A spring reel, which measures how far a crane's boom is out, has to be carried on the boom's side wall. The wall is 4 mm steel, flat for 127 mm above the reel's centre and 101 mm below it. The reel weighs 2.5 kg and pulls on its cable with about 50 N. Its foot is a flange 234 mm long, 36 mm wide and 5 mm thick, with two 9 mm holes 210 mm apart for M8 bolts. A drum of 180 mm diameter stands on the flange. The reel must come off from outside, since nobody can reach inside the boom, where another section slides close by. 200 are needed each year.

The load is trivial; the thread is the problem. Four millimetres of wall hold only about three turns of M8, and a nut or a long bolt inside would foul the sliding section.

So I weld a 12 mm plate to the wall and tap it. An M8 × 16 bolt passes the 5 mm flange and has 11 mm of thread, without reaching the wall. The two holes are 210 mm apart to suit the flange. The plate is 240 × 40 mm, a little larger than the flange, so that it bears on its whole length. Its 5 mm corners let the weld run round.

S355 is laser-cut, then drilled and tapped in a jig before welding.

CAD program (build123d, mm):

```python
"""Reel pad."""

import math
from build123d import *

FRAME_T = 12
REEL_PITCH = 210
CUT = Mode.SUBTRACT


def turned(point, angle, about=(0, 0)):
    """The point turned by angle round the origin, then shifted by about."""
    c, s = math.cos(math.radians(angle)), math.sin(math.radians(angle))
    return (about[0] + point[0] * c - point[1] * s, about[1] + point[0] * s + point[1] * c)


def circle_of(d, count, start=0, about=(0, 0)):
    return [turned((d / 2, 0), start + 360 * k / count, about) for k in range(count)]


def holes(d, *places):
    with Locations(*places):
        Circle(d / 2, mode=CUT)


with BuildPart() as pad:
    with BuildSketch():
        RectangleRounded(REEL_PITCH + 30, 40, 5)
        holes(8, *circle_of(REEL_PITCH, 2))  # M8
    extrude(amount=FRAME_T)

result = pad.part
```
